Every circuit board of a hard drive needs its own printed code and serial number, readable after the drive is built, on a print area of at least 7 x 11 mm. The place is the board's flat outer side, which has tracks but no chips: along the board's left edge there are 18 mm free between a screw head and a notch, and the drive's bottom plane lies 1.3 mm above the surface. It must stay on in rack air of 5 to 60 °C and must not short the tracks beneath; plan for 2,000,000 a year.

Because the surface has live tracks, the label is PET film, which insulates and takes print. It is die-cut with its adhesive.

The size is 8 x 13 mm. That leaves 0.5 mm beside the 7 mm print and 1 mm at each end of its 11 mm, for scatter between printing and cutting. With its long side along the board's edge, it leaves 5 mm of the 18 mm free for placing it.

The corners are rounded to 1 mm, since a sharp corner is the first place to lift. At 0.1 mm thick the film uses little of the 1.3 mm below the drive's bottom plane, so a carrier can't rub it.

The part in FreeCAD (millimetres):

```python
"""Board label."""

import FreeCAD as App
import Part
from FreeCAD import Vector

LABEL_T = 0.1
BOARD_LABEL = (8, 13)

w, l = BOARD_LABEL

label = Part.makeBox(w, l, LABEL_T, Vector(-w / 2, -l / 2, 0))
corners = [
    e for e in label.Edges
    if abs(e.Vertexes[0].Z - e.Vertexes[1].Z) > LABEL_T / 2
]
result = label.makeFillet(1, corners)

Part.show(result)
```
